This shaft carries the stirring paddle of a cooking robot and is driven by a gear inside a sealed housing. Heights are from the housing's underside, upward positive. A lip seal for 8 mm lies from 0 to 5 mm. Two plain bushes of 8.06 mm bore follow, at 5 to 12.5 mm and 16.4 to 23.9 mm. The gear's steel hub, with a D-shaped bore 8.08 mm round and 7.08 mm across its flat, sits from 25 to 36 mm and must be held down by an M4 screw and washer. A plastic paddle is moulded round the lower end, between -17 and -32.5 mm. In a jam the paddle's tip puts 2.2 N m and a side force of 31 N on the shaft, acting about 31 mm below the underside. Hot, salty food surrounds the lower end. The yearly number is 20,000.

Seal and bushes want a smooth 8 mm surface that resists rust, so I start from bright bar in stainless 316. Stainless 303 cuts easily but pits sooner in salt than 304. That isn't good enough here: hot, salty food reaches the shaft right up to the seal, and pits would wear the seal's lip. 316 is slower to cut but stands salt better than either. The outside stays as drawn. The bar is cut to 66.1 mm, faced, chamfered and tapped, and both flats are milled in one set-up so that they face the same way. Their edges are then deburred, because the shaft goes in from below and its upper flat and step pass the seal's lip. Meanwhile a pointed plug, no wider than 8 mm, guards the lip: its peg is pushed straight into the tapped hole, its tongue fills that flat, and it is pulled out from above before the hub goes on.

The side force bends the shaft at the lower bush: 31 N × 36 mm = 1.1 N m, or 22 MPa on 8 mm.

The upper flat is 1 mm deep and starts at 25 mm, where its end forms the step on which the hub rests. Under 2.2 N m the hub's edge presses on it with about 86 MPa. The shaft ends 0.1 mm above the hub, so the washer tightens on the shaft.

The lower flat is 10 mm long and closed at both ends. The plastic that fills it can neither turn nor slide off.

CAD program (CadQuery, mm):

```python
"""Paddle shaft, of stainless 316 bar, upright. The housing's underside is at z = -44."""

import cadquery as cq

SHAFT_D = 8
SHAFT_FLAT = 7
INSERT_L = 11
INSERT_LAP = 1
GEAR_Z = -15
GEAR_H = 8

TAP_DEPTH = 9
TAP_DRILL_DEPTH = 12


def tapped_end(z):
    """A blind M4 hole in a shaft's upper end."""
    return (
        cq.Workplane("XZ")
        .polyline([(0, z), (2, z), (2, z - TAP_DEPTH), (1.65, z - TAP_DEPTH), (1.65, z - TAP_DRILL_DEPTH), (0, z - TAP_DRILL_DEPTH - 1)])
        .close()
        .revolve(360, (0, 0), (0, 1))
    )


PLANET_Z = GEAR_Z + GEAR_H - INSERT_L - 2 * INSERT_LAP
PLANET_SEAT = PLANET_Z + INSERT_LAP
PADDLE_SHAFT_END = -74
PADDLE_SHAFT_TOP = PLANET_SEAT + INSERT_L + 0.1
PADDLE_KEY = (-72, -62)  # the paddle is moulded round this flat, which holds it both ways

r = SHAFT_D / 2


def flat(z0, z1):
    """The stock to cut away for a flat from z0 to z1."""
    return cq.Workplane("XY", origin=(SHAFT_FLAT - r, 0, z0)).box(r, 2 * SHAFT_D, z1 - z0, centered=(False, True, False))


shaft = (
    cq.Workplane("XY", origin=(0, 0, PADDLE_SHAFT_END))
    .circle(r)
    .extrude(PADDLE_SHAFT_TOP - PADDLE_SHAFT_END)
    .faces("<Z or >Z")
    .edges()
    .chamfer(0.5)
    .cut(flat(PLANET_SEAT, PADDLE_SHAFT_TOP))
    .cut(flat(*PADDLE_KEY))
    .cut(tapped_end(PADDLE_SHAFT_TOP))
)

result = shaft
```
